- Part of a suspension lever on a lifting vehicle. It takes force from a cross tube to a sliding joint above the drive wheel's axle.
- y is measured from the axle to the rear, z from the floor.
- Cross tube: 40 mm, centre y = −145, z = 100, welded in.
- Joint: a bronze block, 26 long and 21.9 high, centred at y = 0, z = 163. It slides 10 mm each way along y and pushes up with 3.2 kN.
- The block is made for a plate 12 mm thick.
- An 80 mm square motor on the axle (z = 100) lies in the plate's path and tilts up to 5.1° against it about the joint.
- Greased joint, floor dirt; 600 a year.

A straight bar from tube to joint would run into the motor's corner, so the plate climbs from the tube and passes over. It is laser-cut from 12 mm S355. Over the motor its underside is at z = 145, 5 mm clear when level; the tilt takes up to 40 × 0.089 = 3.6 mm of that.

The slot is 50 × 22 mm. The block needs 26 + 20 = 46 mm, so 2 mm remain at each end. A laser edge would wear the bronze, so the slot is cut undersize and milled to width.

The block pushes up, so most metal lies above the slot: 14 mm, against 7 below. Even as a plain cantilever with the block at its far end, that strip sees 3,200 × 35/(12 × 14²/6) = 286 MPa, under the steel's 355. The closed end and the lower strip relieve it.

Round the tube the plate keeps a wide eye for the weld. Zinc plating follows.

CAD program (build123d, mm):

```python
"""Lever plate. It reaches from the front lever's cross tube over the motor to the knuckle; y is the height above the floor. stock is what the laser leaves all round the slot for the mill; at 0, as here, the slot is drawn finished."""

from build123d import *

WELD_PLAY = 0.4
CROSS_TUBE = (40, 6)
CROSS_Y = 145
CROSS_Z = 100
EYE = 28
LEVER_T = 12
LEVER_HEAD = (-50, 36, 145, 188)
KNUCKLE_Z = 163
KNUCKLE_SLOT = (50, 22)
KNUCKLE_R = 4


def holes(points, d):
    """Round holes in the sketch in hand."""
    with Locations(*points):
        Circle(d / 2, mode=Mode.SUBTRACT)


def rounded(*corners):
    """A polygon; each corner is (x, y), or (x, y, radius) if it is round."""
    with BuildSketch() as shape:
        Polygon(*[corner[:2] for corner in corners], align=None)
        for x, y, r in [corner for corner in corners if len(corner) == 3]:
            fillet(shape.vertices().sort_by_distance((x, y, 0))[0], r)
    return shape.sketch


stock = 0

front, rear, under, top = LEVER_HEAD
with BuildPart() as plate:
    with BuildSketch():
        add(rounded((-CROSS_Y - EYE, CROSS_Z - EYE, EYE), (-CROSS_Y + EYE - 10, CROSS_Z - EYE, EYE), (front, under, 12), (rear, under, 8), (rear, top, 12), (front, top, EYE),
                    (-CROSS_Y - EYE, CROSS_Z + EYE - 6, EYE)))
        holes([(-CROSS_Y, CROSS_Z)], CROSS_TUBE[0] + WELD_PLAY)
        with Locations((0, KNUCKLE_Z)):
            RectangleRounded(*[v - 2 * stock for v in KNUCKLE_SLOT], KNUCKLE_R, mode=Mode.SUBTRACT)
    extrude(amount=LEVER_T)

result = plate.part
```
